- Scale plate of a pressure gauge, 0 to 2.5 MPa, to be read across a plant room in steps of 0.05 MPa.
- Datum: pointer axis and the plane of the shoulder that supports the plate. Angles run counter-clockwise from 3 o'clock.
- Centre: 9 mm shoulder with an M6 thread in front, and an 8 mm round nut.
- Pin: 2.4 mm, at radius 32.5 mm and 224°, with a 4 mm shoulder in the datum plane. It stops the plate turning.
- Pointer: 3.7 mm ahead of the datum, tip radius 39 mm. It rests at 221°, where zero is to be marked. True zero is 225°; full scale is 270° clockwise from there.
- Surroundings: case bore 97.9 mm, glass 6.1 mm ahead, moving parts 2 mm behind. Touch none of them, or a dented case shifts the reading.
- The 91 mm front opening must show nothing behind the plate.
- Shaking pipes; keep it light. 50,000 a year.

The plate is clamped only at its centre, yet it has to fill a 91 mm opening without touching the case. At 96 mm across it reaches 2.5 mm behind the opening's edge and stays 0.95 mm clear of the bore.

A 4.5 mm dish stiffens it. The floor lies behind the pointer, and the brim comes to within 1 mm of the glass. The wall leans 35° and the inside bend at the floor is three thicknesses, 1.8 mm, so the sheet forms without tearing. In 0.6 mm aluminium the disc weighs about 0.785 × 96² × 0.6 × 0.0027 = 12 g.

The scale's outer radius is 41 mm, where 5.4° per division spaces the marks 3.9 mm apart. The press sinks them 0.15 mm, and they are inked over white paint. Every second mark is longer and every tenth has a 1.4 mm thick inner end, so they can be counted from afar.

The zero mark at 221° leaves no room for the one at 0.05 MPa. Figures and unit are still to be printed.

The model, in CadQuery:

```python
"""Dial."""

from math import cos, radians, sin, tan
import cadquery as cq

DIAL_D, DIAL_T, DISH, DISH_FLOOR_D, DISH_SLOPE, DISH_BLEND = 96, 0.6, 4.5, 86, 35, 1.8
DIAL_HOLE = 6.2
SWEEP, DIVISIONS, SCALE_R, TICK_W, TICK_DEPTH = 270, 50, 41, 0.5, 0.15
SHORT_TICK, LONG_TICK, MAIN_TICK, BOLD_W, ZERO_W = 4.5, 6.5, 8.5, 1.4, 4
REST = 221  # the stop pin holds the pointer here, just above true zero
POINTER_L = 39
POINTER_ROOT = 3.2
POINTER_TIP = 0.6
STOP_R = 32.5
STOP_D = 2.4
STOP_HOLE = 2.6


def polar(radius, angle):
    return cq.Vector(radius * cos(radians(angle)), radius * sin(radians(angle)), 0)


BLADE_AT_STOP = POINTER_ROOT + (POINTER_TIP - POINTER_ROOT) * STOP_R / POINTER_L
STOP = polar(STOP_R, REST) + polar((BLADE_AT_STOP + STOP_D) / 2, REST + 90)


def dial_form(inset, radius):
    """All that lies before the dial's back (inset 0) or its face (inset DIAL_T)."""
    foot = DISH_FLOOR_D / 2 + (DIAL_T - inset) * tan(radians(45 - DISH_SLOPE / 2))
    brim = foot + DISH * tan(radians(DISH_SLOPE))
    section = (
        cq.Sketch()
        .polygon([(0, inset), (foot, inset), (brim, DISH + inset), (radius, DISH + inset), (radius, 4 * DISH), (0, 4 * DISH), (0, inset)])
        .vertices(cq.selectors.NearestToPointSelector((foot, inset, 0)))
        .fillet(DISH_BLEND + DIAL_T - inset)
        .reset()
        .vertices(cq.selectors.NearestToPointSelector((brim, DISH + inset, 0)))
        .fillet(DISH_BLEND + inset)
        .reset()
    )
    return cq.Workplane("XZ").placeSketch(section).revolve(360, (0, 0, 0), (0, 1, 0))


def stroke(start, end, width=TICK_W, across=(0,)):
    """Flat-bottomed grooves, running inward from the scale's outer circle at x = 0."""
    top, floor = width / 2, width / 2 - TICK_DEPTH
    section = cq.Workplane("YZ", origin=(-end, 0, 0))
    for y in across:
        section = section.polyline(
            [(y - floor, DIAL_T - TICK_DEPTH), (y + floor, DIAL_T - TICK_DEPTH), (y + top, DIAL_T), (y - top, DIAL_T)]
        ).close()
    return section.extrude(end - start)


def scale_marks():
    """The ticks, as they are sunk into the dial's face."""
    short, long = stroke(0, SHORT_TICK), stroke(0, LONG_TICK)
    bold = stroke(SHORT_TICK, MAIN_TICK, BOLD_W)
    main = short.union(bold)
    pair = [side * (BOLD_W - TICK_W) / 2 for side in (-1, 1)]
    zero = stroke(0, SHORT_TICK, across=pair).union(bold).union(stroke(SHORT_TICK, LONG_TICK, ZERO_W))

    def place(mark, angle):
        return mark.translate((SCALE_R, 0, 0)).rotate((0, 0, 0), (0, 0, 1), angle)

    marks = place(zero, REST)
    for k in range(2, DIVISIONS + 1):
        mark = short if k % 2 else long if k % 10 else main
        marks = marks.union(place(mark, 90 + SWEEP / 2 - k * SWEEP / DIVISIONS))
    return marks


holes = (
    cq.Workplane("XY")
    .circle(DIAL_HOLE / 2)
    .moveTo(STOP.x, STOP.y)
    .circle(STOP_HOLE / 2)
    .extrude(DIAL_T)
)

result = (
    dial_form(0, DIAL_D / 2)
    .cut(dial_form(DIAL_T, DIAL_D / 2))
    .cut(scale_marks())
    .cut(holes)
)
```
